A pressure gauge on a burner's control panel reads the fuel pressure at the hand valves below it. This line carries the pressure up to the gauge.

- Datum: the end of the tube in the lower fitting. Seen from behind the panel, x runs right, y towards the panel, z up.
- The upper fitting seats the tube's other end at (62, -38, 55.5).
- Both fittings open to the right, along +x. They are compression fittings for 8 mm tube, 16 mm deep, and need at least 8 mm of straight tube beyond that.
- Natural gas at 2 kPa. The line is a dead end, with no steady flow.
- The fittings mustn't be strained when their nuts are tightened.
- Indoor, up to 40 °C.
- One per unit, 100 a year.

Since both fittings open the same way, the tube has to leave to the right and come back: a U with two right-angle bends. The depth and height offsets combine in one sloping leg, √(38² + 55.5²) = 67.3 mm long, so the U stays flat and both bends are made in one plane.

The upper fitting decides how far out the U goes. Its leg is 48 mm to the corner. A 20 mm bend leaves 28 mm straight: 16 mm inside the fitting and 12 mm beyond. The lower leg is then 110 mm long, and 27 mm stays straight between the bends.

With no flow, bore hardly matters, and 8 × 1 mm is what the fittings take. Annealed 316L bends at this radius and holds its ferrules. The long lower leg also gives the line some spring while the nuts are tightened.

The model, in CadQuery:

```python
"""Gauge tube."""

import math
import cadquery as cq

DEPTH = 457
PLATE = 2
SIDE_Y = DEPTH / 2
FUEL_TUBE = 8
WALL = 1
BEND = 20
CORNER, LEG = 12, 12  # small elbows and tees: port face to tube axis, and corner to tube end
GAUGE_CORNER = 20
GAUGE_AT = (243, 189)
GAUGE_DEEP = 28
GAUGE_NECK = 8
GAUGE_WASHER = 2
VALVE_X = 181
VALVE_Z = 161
VALVE_FLAT = 15.5
VALVE_INLET = -22
HEADER_Y, HEADER_Z = SIDE_Y + VALVE_INLET, VALVE_Z - VALVE_FLAT - CORNER
GAUGE_STEM_Y = SIDE_Y - PLATE - GAUGE_DEEP - GAUGE_NECK - GAUGE_WASHER
GAUGE_LOOP_X = GAUGE_AT[0] + 60

# A tube through the corners, with its origin at the first.
start_x = VALVE_X + LEG
loop_x = GAUGE_LOOP_X - start_x
end_x = GAUGE_AT[0] + LEG - start_x
dy = GAUGE_STEM_Y - GAUGE_CORNER - HEADER_Y
dz = GAUGE_AT[1] - HEADER_Z
rise = math.hypot(dy, dz)

# The whole loop lies in one sloping plane, with its local y up the slope.
path = (
    cq.Workplane(cq.Plane(origin=(0, 0, 0), xDir=(1, 0, 0), normal=(0, -dz, dy)))
    .moveTo(0, 0)
    .lineTo(loop_x - BEND, 0)
    .tangentArcPoint((BEND, BEND))
    .lineTo(loop_x, rise - BEND)
    .tangentArcPoint((-BEND, BEND))
    .lineTo(end_x, rise)
)

result = (
    cq.Workplane("YZ")
    .circle(FUEL_TUBE / 2)
    .circle(FUEL_TUBE / 2 - WALL)
    .sweep(path)
)
```
